Body of a 3 kW flameproof servo motor, cooled only by the air around it, 200 a year. The motor may be 130 mm square.

Distances are from the mounting face. The front flange ends at 18 mm and the rear cap starts at 238. Both have spigots 109.94 mm across and 17 long that enter the body, and both are held by four M5 screws on a radius of 64 mm, the first at 31 degrees.

The stator is 110.15 mm across and sits from 50 to 160 mm. It must stay tight at 100 C and be stopped at its rear end. Its windings reach 14 mm further at each end.

Four M8 socket screws, heads 13 mm, hold the motor to its machine. They lie on a 145 mm circle at the corners, bear on the back of the flange and are driven from the rear. A power gland, M32 × 1.5, enters from above at 203 mm.

Cooling fins, screw channels and tie holes all run lengthwise, so one extruded section makes them. It is 6063-T6, sawn to 220 mm, then bored from both ends.

The section is 126 mm square. Two sides have 13 grooves each, 2.5 mm deep. Each corner is cut away for an M8 head, with 1.5 mm around it, so the mounting screws lie outside the flameproof room. Four 4.2 mm holes run right through and are tapped M5 at both ends.

The section's bore is 107 mm. Opened to 110 from the front as far as 160 mm, it leaves a 1.5 mm shoulder behind the stator. The rear is opened to 110 for the cap. The stator is 0.15 mm tight when cold. At 100 C the aluminium has grown about 0.1 more than the iron, so 0.05 remains.

At the gland the wall is 9.5 mm thick at its thinnest, all of it threaded.

The model, in CadQuery:

```python
"""Steering housing. z = 0 is the mounting face and +z points to the rear; the gland's side, above in use, is +y, and angles run from +x toward +y."""

import math
import cadquery as cq

PITCH = {5: 0.8}  # ISO 261 coarse
HEAD = {8: 13}  # ISO 4762


def core_d(size, pitch):
    """The tap drill."""
    return round(size - pitch + 0.01, 1)


flange_t, pcd, screw, side, length = 18, 145, 8, 126, 220
fins, fin_depth, ribs = 13, 2.5, 2
tie_r, tie, tie_depth = 64, 5, 17
bore, stack_end = 110, 160
thread, gland_z = 32, 203
FIN_PITCH, FIN_GAP, RIB_PITCH, RIB_GAP, RIB_DEPTH, TIE_ANGLE = 6, 3, 4.5, 2, 1.2, 31
STATOR_SHOULDER = 1.5
REGISTER_L = 17
edge = 0.8  # lead-in chamfer

rear = flange_t + length  # where the housing ends and the rear cap begins
half = side / 2
screw_at = pcd / 2 * math.cos(math.radians(45))
channel = HEAD[screw] / 2 + 1.5
wall_at = screw_at - channel

front_plane = cq.Workplane("XY", origin=(0, 0, flange_t))
rear_plane = cq.Workplane("XY", origin=(0, 0, rear))

# The extruded section: finned sides, a ribbed channel for the mounting screw in each corner, four screw ports.
channels = (
    front_plane
    .rect(2 * wall_at + half, 2 * wall_at + half, forConstruction=True)
    .vertices()
    .rect(half, half)
    .extrude(length)
    .edges("|Z")
    .fillet(channel)
)
fin_gaps = front_plane.rarray(side, FIN_PITCH, 2, fins).rect(2 * fin_depth, FIN_GAP).extrude(length)
rib_gaps = (
    front_plane
    .pushPoints([(a * wall_at, b * (half - 3.5 - k * RIB_PITCH)) for a in (-1, 1) for b in (-1, 1) for k in range(ribs)])
    .rect(2 * RIB_DEPTH, RIB_GAP)
    .extrude(length)
)
ports = front_plane.polarArray(tie_r, TIE_ANGLE, 360, 4).circle(core_d(tie, PITCH[tie]) / 2).extrude(length)

housing = front_plane.rect(side, side).extrude(length).cut(channels).cut(fin_gaps).cut(rib_gaps).cut(ports)

# The stator's seat, the section as extruded, and the rear cap's register.
seat_r = bore / 2
inner_r = seat_r - STATOR_SHOULDER
register_z = rear - REGISTER_L - 1
step_edge = 0.45 * STATOR_SHOULDER
cavity = (
    cq.Workplane("XZ")
    .polyline([
        (0, flange_t),
        (seat_r + edge, flange_t),
        (seat_r, flange_t + edge),
        (seat_r, stack_end),
        (inner_r + step_edge, stack_end),
        (inner_r, stack_end + step_edge),
        (inner_r, register_z - step_edge),
        (inner_r + step_edge, register_z),
        (seat_r, register_z),
        (seat_r, rear - edge),
        (seat_r + edge, rear),
        (0, rear),
    ])
    .close()
    .revolve(360, (0, 0, 0), (0, 1, 0))
)
housing = housing.cut(cavity)

# Tapped ends of the screw ports
housing = housing.cut(front_plane.polarArray(tie_r, TIE_ANGLE, 360, 4).circle(tie / 2).extrude(tie_depth))
housing = housing.cut(rear_plane.polarArray(tie_r, TIE_ANGLE, 360, 4).circle(tie / 2).extrude(-tie_depth))

# The gland's thread
wall = half - math.sqrt(inner_r ** 2 - (thread / 2) ** 2)
gland = cq.Workplane("XZ", origin=(0, half, gland_z)).circle(thread / 2).extrude(wall + 0.5)
housing = housing.cut(gland)

result = housing
```
